Please design the front closure of a small infrared sensor housing. Measure from the front emitter's axis, in the plane of the housing's mouth.

The mouth is 20.4 x 9.8 mm inside, with corners of 4.2 mm radius, and the axis is at its centre. Four ribs inside it, at 3.5 mm to each side and above and below, end 1.7 mm behind the mouth. The emitter is an LED 3 mm across; its tip stands 0.3 mm in front of the mouth, and it is already in place when the closure goes on. It must look straight ahead unhindered.

There is no load but handling. The housing is used dry, and 200,000 are built a year.

The LED's tip stands out of the mouth, so a plain plate would leave it exposed to knocks. I add a collar round it, 6 mm across at its root, that ends 1.5 mm in front of the mouth and so 1.2 mm beyond the tip. The bore is 3.2 mm, 0.2 mm over the LED, and flares to 4.1 mm at the front to leave the beam free.

The plate is 1.2 mm thick. Against the ribs it lies 0.5 mm back from the mouth, where a small error in depth does not show as a step. Its outline is 0.1 mm inside the mouth on each side, which makes the plate 20.2 x 9.6 mm, and it is cemented in; the cement fills the gap. Plate and mouth can each come out of the mould 0.1 mm off in width, 0.2 mm together, and the gap takes up just that. With only 0.01 mm on each side, a plate could be up to 0.18 mm too wide for its mouth, and many would not go in. It is an ABS moulding, parted through its edge, and the collar's sides slope 8 degrees for easy release.

The part in build123d (millimetres):

```python
"""Turret panel: the front closure of the sensor housing.

The brief's datum, on the emitter's axis in the plane of the mouth, is at (0, -50.3, 63.2) here; the front faces -y, and z is up.
"""

import math
from build123d import *

WALL = 1.1
DRAFT = 1
RIB_DRAFT = 0.6
LEAD_IN = 0.3
LED_D = 3
TURRET_Z, TURRET_ROUND = 63.2, 5.4
TURRET_ROWS = [(-50.3, 22.6, 12), (-25, 23.8, 13.6), (-18.5, 20.4, 10.8)]  # y, width, height
COLLAR_D = 5
PANEL_RECESS = 0.5
PANEL_THICK = 1.2


def lean(height, draft=DRAFT):
    return abs(height) * math.tan(math.radians(draft))


def oblong(x, y, wide, long, radius=0):
    return [(x + i * wide / 2, y + j * long / 2, radius) for i, j in ((-1, -1), (1, -1), (1, 1), (-1, 1))]


def outline(corners, z=0, inset=0):
    """A wire through anticlockwise corners (x, y, radius), moved inward by inset."""
    spots, runs = [Vector(c[0], c[1], z) for c in corners], []
    for k, corner in enumerate(corners):
        come, go = (spots[k] - spots[k - 1]).normalized(), (spots[(k + 1) % len(spots)] - spots[k]).normalized()
        turn = math.atan2(come.cross(go).Z, come.dot(go))
        inward = Vector(-come.Y - go.Y, come.X + go.X).normalized()
        spot = spots[k] + inward * (inset / math.cos(turn / 2))
        if len(corner) < 3 or not corner[2]:
            runs.append([spot])
            continue
        radius = max(corner[2] - math.copysign(1, turn) * inset, 0.3)
        reach, rise = radius * math.tan(abs(turn) / 2), math.copysign(radius * (1 / math.cos(turn / 2) - 1), turn)
        runs.append([spot - come * reach, spot + inward * rise, spot + go * reach])
    edges = []
    for run, following in zip(runs, runs[1:] + runs[:1]):
        edges += [Edge.make_three_point_arc(*run)] if len(run) == 3 else []
        edges.append(Edge.make_line(run[-1], following[0]))
    return Wire(edges)


def peg(x, y, root, tip, d, draft=RIB_DRAFT, at=Plane.XY, tip_d=None):
    """A boss or a cored hole, d across at its root, that narrows toward its tip."""
    plane = Plane(at.from_local_coords((x, y, root)), x_dir=at.x_dir, z_dir=at.z_dir * math.copysign(1, tip - root))
    tip_d = tip_d or d - 2 * lean(tip - root, draft)
    return Solid.make_cylinder(d / 2, abs(tip - root), plane) if tip_d == d else Solid.make_cone(d / 2, tip_d / 2, abs(tip - root), plane)


def led_in(x, y, mouth, end, d, lead=LEAD_IN, draft=0, at=Plane.XY):
    """A round from its mouth to its end: a bore that flares there by lead or, with a negative lead, a pin with a chamfered tip."""
    knee = mouth + math.copysign(lead, end - mouth)
    return peg(x, y, mouth, knee, d + 2 * lead, at=at, tip_d=d).fuse(peg(x, y, knee, end, d, draft, at))


ALONG_Y = Plane.XZ  # (x, z) outlines, levels along -y


def turret_section(y, wide, high, wall=0):
    return ALONG_Y * outline(oblong(0, TURRET_Z, wide, high, TURRET_ROUND * high / TURRET_ROWS[0][2] - 0.1), -y, wall)


y, wide, high = TURRET_ROWS[0]
face = -y - PANEL_RECESS
with BuildPart() as panel:
    extrude(Face(turret_section(-face, wide, high, WALL + 0.1)), amount=PANEL_THICK, dir=(0, 1, 0))  # 0.1 inside the mouth on each side
    add(peg(0, TURRET_Z, face, face + 2, COLLAR_D + 1, 8, ALONG_Y))
    add(led_in(0, TURRET_Z, face + 2, face - PANEL_THICK, LED_D + 0.2, 0.45, at=ALONG_Y), mode=Mode.SUBTRACT)

result = panel.part
```
